When the robot loses power, a firefighter must still be able to aim its water cannon. Pan and tilt each have a worm gear of 66 to 1, and the free end of each worm shaft is where the hand goes on. Design what fits there; 120 a year.

From the face of the gear's end cap the shaft stands out 19 mm. It is 15 mm in diameter, with a flat 1 mm deep over its last 16 mm. Turning it against a loaded cannon takes about 3 N m. An 18 mm ratchet ring spanner is carried on the robot; its head is 35 mm across and 8 mm thick.

The part spins with the shaft at up to 200 rpm in normal use, and it gets wet. It must come off when the shaft seal behind it is changed.

A quarter turn of the cannon is 66 / 4 = 16.5 turns of the shaft. At 3 N m, fingers on a 38 mm knob would need about 160 N, so the spanner does the real work. The knob therefore ends in an 18 mm hexagon, 14 mm long, which takes the whole thickness of the spanner.

Behind it is a round 38 mm collar. It stops the spanner's head and gives fingers a hold while the cannon is not loaded. Under load even a small correction takes the same 160 N, and so the spanner. The rest is a 28 mm hub. There are no arms or wings that could catch a hand while it spins.

The blind bore is 15.1 mm wide and 18 mm deep. Its floor stops on the shaft's end, so that the hub runs 1 mm clear of the cap. With a bore 19 mm deep, just as far as the shaft stands out, a knob that is pushed home would rub on the cap, and nothing would set the gap. An M5 set screw bears on the flat and lets the knob come off.

It is turned from 6061 bar, with the hexagon milled. Aluminium is strong enough here and does not rust.

CAD program (build123d, mm):

```python
"""Hand knob. With the power off, the ratchet spanner on its hexagon turns the water cannon.
Z = 0 is the hub's end, 1 mm off the face of the end cap; Z runs outward, away from the cap."""

import math
from build123d import *

WORM_HALF = 80
WORM_BEARING = (15, 32, 9)
CAP_T = 10
KNOB_HEXAGON, KNOB_L = 18, 42


def cos(degrees):
    return math.cos(math.radians(degrees))


def sin(degrees):
    return math.sin(math.radians(degrees))


def circle_of(pcd, count, start=0):
    return [(pcd / 2 * cos(start + 360 * k / count), pcd / 2 * sin(start + 360 * k / count)) for k in range(count)]


def outline(points, plane=Plane.XY):
    """A sketch through the corners (x, y), or (x, y, radius) where one is rounded."""
    if sum(a[0] * b[1] - b[0] * a[1] for a, b in zip(points, [*points[1:], points[0]])) < 0:
        points = points[::-1]
    face = Face(Wire.make_polygon([p[:2] for p in points]))
    for x, y, radius in (p for p in points if len(p) > 2):
        face = face.fillet_2d(radius, [face.vertices().sort_by_distance((x, y, 0))[0]])
    return plane * face


def disc(d, at=(0, 0), plane=Plane.XY):
    return plane * Pos(*at) * Face(Wire.make_circle(d / 2))


def hexagon(across, z=0):
    return outline(circle_of(across / cos(30), 6), Plane.XY.offset(z))


def profile(points):
    """The half section of a turned piece through (diameter, z), or (diameter, z, chamfer)."""
    corners = []
    for before, here, after in zip([points[-1], *points], points, [*points[1:], points[0]]):
        at = Vector(here[0] / 2, here[1])
        ways = [(Vector(p[0] / 2, p[1]) - at).normalized() * here[2] for p in (before, after)] if len(here) > 2 else [Vector()]
        corners += [((at + way).X, (at + way).Y) for way in ways]
    return outline(corners, Plane.XZ)


def cut(faces, depth):
    """Takes sketches out of the piece, from their plane along its normal."""
    add([Solid.extrude(f, f.normal_at() * depth) for f in faces], mode=Mode.SUBTRACT)


def drill(plane, points, d, depth):
    """Holes that go down from the plane."""
    cut([disc(d, p, plane) for p in points], -depth)


KNOB_Z = WORM_HALF + CAP_T + 1
WORM_TAIL = -KNOB_Z - 18
KNOB_BORE = -WORM_TAIL - KNOB_Z  # its floor stops on the shaft's end, and so sets the gap to the cap

bore = WORM_BEARING[0] + 0.1
with BuildPart() as knob:
    revolve(profile([(bore, 0, 0.5), (28, 0, 0.5), (28, 14), (38, 17), (38, 28, 3), (0, 28), (0, KNOB_BORE), (bore, KNOB_BORE)]), Axis.Z)
    extrude(hexagon(KNOB_HEXAGON, 28), KNOB_L - 28)
    drill(Plane.XZ.offset(14), [(0, 9)], 5, 14)

result = knob.part
```
